- Hinge pin at the fixed end of a scissor link, in a lift that carries 150 kg indoors.
- Measured along the pin's axis from the floor of a recess in the bearing block:
  - block: 12 H7 bore, from 0 to 42, with a 0.5 chamfer at each end;
  - gap: 1.2, of which a bush flange fills 1;
  - link: 43.2 to 51.2, with a lined bush of 12 mm bore, which turns on the pin.
- The recess is 19 across and 3 deep. Nothing may stand out of it, as a cover passes close by.
- Past the link, another link leaves a radius of 12 round the axis.
- The pin must stay still in the block, and the link must not slide off.
- Radial load at the link: 1.1 kN in normal lifting, 3 kN if the actuator stalls. The link turns about 20 degrees per lift.
- 1,200 a year.

The link's bush rubs on this pin, so the surface has to be hard and smooth. I turn it from 16MnCr5, case harden it and grind it.

The bore sets the diameter at 12 mm. At stall the load acts 5.7 mm from the bore's supporting edge: 3,000 N x 5.7 mm over 170 mm3 gives 101 MPa, which is low for this steel.

The shank has two diameters. The first 16 mm under the head is 12.03, a press fit that stops the pin from turning. The rest is 11.97, so it slides through the remaining bore and runs freely in the bush. Pressing the full 42 mm would only take more force.

The head is 18 x 3 mm and fills the recess without standing out. At 51.5 mm a groove takes a standard circlip, which leaves the link 0.6 mm of end play: 0.3 up to the groove, 0.1 that the circlip has in it, and 0.2 beside the bush flange. A second groove under the head lets the grinding wheel run out, and a centre hole in the tip supports the long shank on the machines.

CAD program (CadQuery, mm):

```python
"""Pivot pin. The recess's floor is z = 0 and the shank points down, so the brief's distances run toward -z."""

import math
import cadquery as cq


def tan(degrees):
    return math.tan(math.radians(degrees))


LEAD_IN = 0.5
CENTRE_DEPTH = 2
THICK_T = 8
BLOCK_D = 45
LINK_GAP = 1.2
PIN_D = 12
PIN_PLAY = 0.03
PIN_PRESS = 0.03
PIN_HEAD = 3
PIN_COLLAR = 3
PIN_TIP = 1.5
END_PLAY = 0.3
PIVOT_SEAT = 16
GROOVE_D = {10: 9.6, 12: 11.5, 20: 19}
GROOVE_W = 1.1
LONG_GRIP = THICK_T + LINK_GAP + BLOCK_D - PIN_HEAD + END_PLAY


def centre_hole(z):
    """For the lathe's and the grinder's centre, in an end that faces down."""
    return cq.Workplane(
        obj=cq.Solid.makeCone(CENTRE_DEPTH * tan(30), 0, CENTRE_DEPTH, pnt=cq.Vector(0, 0, z))
    )


d = PIN_D
grip = LONG_GRIP
seat = PIVOT_SEAT

run = (d - PIN_PLAY) / 2
part = (
    cq.Workplane("XY")
    .circle(d / 2 + PIN_COLLAR)
    .extrude(PIN_HEAD)
    .union(cq.Workplane("XY").circle(run).extrude(-(grip + GROOVE_W + PIN_TIP)))
    .faces("<Z or >Z")
    .edges()
    .chamfer(LEAD_IN)
    .union(cq.Workplane("XY").circle((d + PIN_PRESS) / 2).extrude(-seat))
)
for z in (-grip, 0):  # for the circlip, and the grinding wheel's run-out
    groove = (
        cq.Workplane("XY", origin=(0, 0, z))
        .circle(d / 2 + 1)
        .circle(GROOVE_D[d] / 2)
        .extrude(-GROOVE_W)
    )
    part = part.cut(groove)

result = part.cut(centre_hole(-grip - GROOVE_W - PIN_TIP))
```
